We have a flat drip tray floor, 2 mm mild steel sheet, that needs an edge to keep the oil in. It sits under an electrode changer and collects drips between cleanings.

From the corner beside the machine, with the first number to the left and the second to the front, the floor's corners are: (0, 0), (0, 840), (44, 848), (474, 548), (474, 383), (899, 383), (1099, 148), (1099, -222), (829, -492), (534, -492), (161, -132), (161, 0). All are rounded to 5 mm.

The machine's skirt stands 3 mm beyond the first side, from (0, 0) to (0, 840), and its top is 23 mm above the floor's upper face. Operators reach over the other sides, so no sharp ends there. The sheet is supported mainly near its middle and its outer edges are limp; the edge should stiffen them. Sixty a year.

Folding the floor's own edges up would leave a joint to weld at each of twelve corners, two of them re-entrant. A separate strip bent to the outline has a single joint. I use S235 flat bar, 18 x 2 mm, about 4.2 m of it, stood on edge, welded to the floor and powder coated with it.

Its outer face runs 1 mm inside the floor's edge, which leaves a small ledge for the weld. The bends have an inside radius of 4 mm, twice the thickness, which mild steel takes cold.

At 18 mm high the rim encloses about 0.9 m² x 18 mm = 16 litres, far more than drips will bring. Standing upright, it also stiffens the limp edges of the sheet. Its top stays 5 mm below the skirt's.

The two ends meet halfway along the side facing the skirt and are welded shut there. The joint's outside is hidden there, and no hand rubs over it.

CAD program (build123d, mm):

```python
"""Tray rim, drawn in the machine's coordinates: x to the right, y to the rear, z up from the workshop floor.
The tray's corner (0, 0) beside the machine is here at x = -731, y = -2, and the upper face of its sheet at z = 852."""

from build123d import *

UP = (0, 0, 1)
SHEET = 2
TRAY_Z = (850, 870)
TRAY_R = 5
TRAY_OUTLINE = [(-731, -842), (-775, -850), (-1205, -550), (-1205, -385), (-1630, -385), (-1830, -150),
                (-1830, 220), (-1560, 490), (-1265, 490), (-892, 130), (-892, -2), (-731, -2)]


def at_z(z, outline):
    return [(corner[0], corner[1], z) for corner in outline]


def flange_edges(flange):
    """Each edge of a flange as (start, end, the way out of the flange across it)."""
    corners = [Vector(corner) for corner in flange]
    pairs = list(zip(corners, corners[1:] + corners[:1]))
    normal = sum((a.cross(b) for a, b in pairs), Vector()).normalized()
    return [(a, b, (b - a).cross(normal).normalized()) for a, b in pairs]


def tray_rim_path():
    corners = []
    edges = flange_edges(at_z((TRAY_Z[0] + SHEET + TRAY_Z[1]) / 2, TRAY_OUTLINE))
    for (_, _, before), (corner, _, out) in zip(edges[-1:] + edges, edges):
        corners.append(corner - (before + out) * SHEET / (1 + before.dot(out)))
    seam = (corners[0] + corners[-1]) / 2
    with BuildLine(mode=Mode.PRIVATE) as path:
        FilletPolyline(seam - (0, 0.5, 0), *corners, seam + (0, 0.5, 0), radius=TRAY_R)
    return path.wire()


path = tray_rim_path()
with BuildPart() as rim:
    with BuildSketch(Plane(path @ 0, x_dir=UP, z_dir=path % 0)):
        Rectangle(TRAY_Z[1] - TRAY_Z[0] - SHEET, SHEET)
    sweep(path=path)

result = rim.part
```
